Under a drone, a front leg and a back leg splay apart. A tie between them must stop them spreading and also bear one side of the cargo floor. 300 a year.

Datum: midway between the legs, at the floor's underside; y towards a leg.
- Legs: carbon tubes, 30 mm diameter, axes at y = ±212.9 at datum height, leaning outward by 21° on the way down. They must not be crushed.
- A separate half ring closes round each leg from outside, with two M3 screws, 21 mm either side of the leg's axis. Its face stops 0.15 mm outside that axis.
- Floor: 4 mm thick, edges at y = ±118.5. M4 screws pass up through tie and floor at y = ±107 into posts.
- Cargo: 196 N per tie, doubled in manoeuvres.
- Spreading force in a landing: about 0.5 kN.

Bending under the cargo sets the section. Spread between the posts, 196 N over 214 mm gives 5.2 N m. A bar 12 mm wide and 8 mm deep has 128 mm³, so it sees 41 MPa, or 82 MPa in manoeuvres. Aluminium 6061-T6 takes that easily. The 0.5 kN pull, 4 mm above the bar's middle, adds up to 33 MPa.

The piece is milled, as the leg seats slant by 21° and must line up with each other. Each end is half a ring of 21 mm radius, bored 30.1 mm along the leg. Its ears are tapped M3, and its face stops 0.15 mm short of the leg's axis. The 0.3 mm gap to the other half closes before the tube is squeezed by more than 0.2 mm.

Between y = ±119 the bar steps down 4 mm, so the floor lies on it between the two steps. Where the levels meet, they overlap for 12 mm at full depth.

The model, in OpenSCAD:

```openscad
// Leg stay. Runs from a front leg to the back one, under the floor.

$fn = 96;

CLEAR_4 = 4.5;
TUBE_PLAY = 0.1;  // a clamp's bore over its tube, which is ground to size or up to 0.1 under
LEG_D = 30;
FOAM_D = 50;
LEG_Y = 140;
SPLAY = 21;
LEG_L = 630;
SOCKET_STOP = 8;
TEE_STOP = 17;
STAY_T = 8;
STAY_W = 12;
STAY_RING = 21;
STAY_EAR = 25.5;
STAY_EAR_T = 7;
STAY_BOLT_X = 21;
STAY_FILLET = 3.2;
STAY_GAP = 0.3;  // the ears close solid when the ring has squeezed the leg by 0.1 to 0.2
LEG_SPAN = TEE_STOP + LEG_L + SOCKET_STOP;
SKID_Z = FOAM_D / 2;
HUB_Z = SKID_Z + LEG_SPAN * cos(SPLAY);  // underside
BOX_Y = 115;
BOX_H = 186;
FLOOR_T = 4;
FLOOR_LIP = 3.5;
FLOOR_Z = HUB_Z - BOX_H;  // upper face
BOX_POST_Y = 107;
STAY_Z = FLOOR_Z - STAY_T / 2;  // the middle of its rings
STAY_Y = LEG_Y + (HUB_Z - STAY_Z) * tan(SPLAY);  // a leg's axis at that height
STAY_REBATE = BOX_Y + FLOOR_LIP + 0.5;  // between its rings a stay steps down and bears the floor
STAY_LAP = 12;
EPS = 0.01;

// A hole right through, along y.
module cross_hole(x, z, d, length = 80) {
    translate([x, 0, z])
        rotate([90, 0, 0])
            cylinder(d = d, h = length, center = true);
}

// Half of the ring round a leg, on the side of +y, with its ears and an arm that reaches so far.
module stay_sketch(reach) {
    offset(r = -STAY_FILLET) offset(delta = STAY_FILLET)
        difference() {
            union() {
                circle(STAY_RING);
                square([2 * STAY_EAR, 2 * STAY_EAR_T + STAY_GAP], center = true);
                translate([-STAY_W / 2, 0])
                    square([STAY_W, reach]);
            }
            translate([-STAY_EAR - 1, STAY_GAP / 2 - 2 * STAY_EAR])
                square([2 * STAY_EAR + 2, 2 * STAY_EAR]);
        }
}

module stay_ends() {
    for (turn = [0, 180])
        rotate(turn)
            translate([0, -STAY_Y])
                children();
}

module stay_plan() {
    stay_ends()
        stay_sketch(STAY_Y + EPS);  // the two arms overlap in the middle
}

difference() {
    translate([0, 0, -STAY_T / 2 - FLOOR_T])
        linear_extrude(STAY_T + FLOOR_T)
            stay_plan();

    // the floor's rebate
    translate([-STAY_W, -STAY_REBATE, STAY_T / 2 - FLOOR_T])
        cube([2 * STAY_W, 2 * STAY_REBATE, FLOOR_T + EPS]);

    // the box's posts
    for (y = [-BOX_POST_Y, BOX_POST_Y])
        translate([0, y, -STAY_T - EPS])
            cylinder(d = CLEAR_4, h = STAY_T + 2 * EPS);

    stay_ends() {
        // the step under a ring
        translate([-STAY_EAR - 1, 0, -STAY_T / 2 - FLOOR_T - EPS])
            cube([2 * STAY_EAR + 2, STAY_Y - STAY_REBATE - STAY_LAP, FLOOR_T + EPS]);

        // the leg
        rotate([-SPLAY, 0, 0])
            cylinder(d = LEG_D + TUBE_PLAY, h = 2 * LEG_D, center = true);

        // the ears' bolts
        for (x = [-STAY_BOLT_X, STAY_BOLT_X])
            cross_hole(x, 0, 3);
    }
}
```
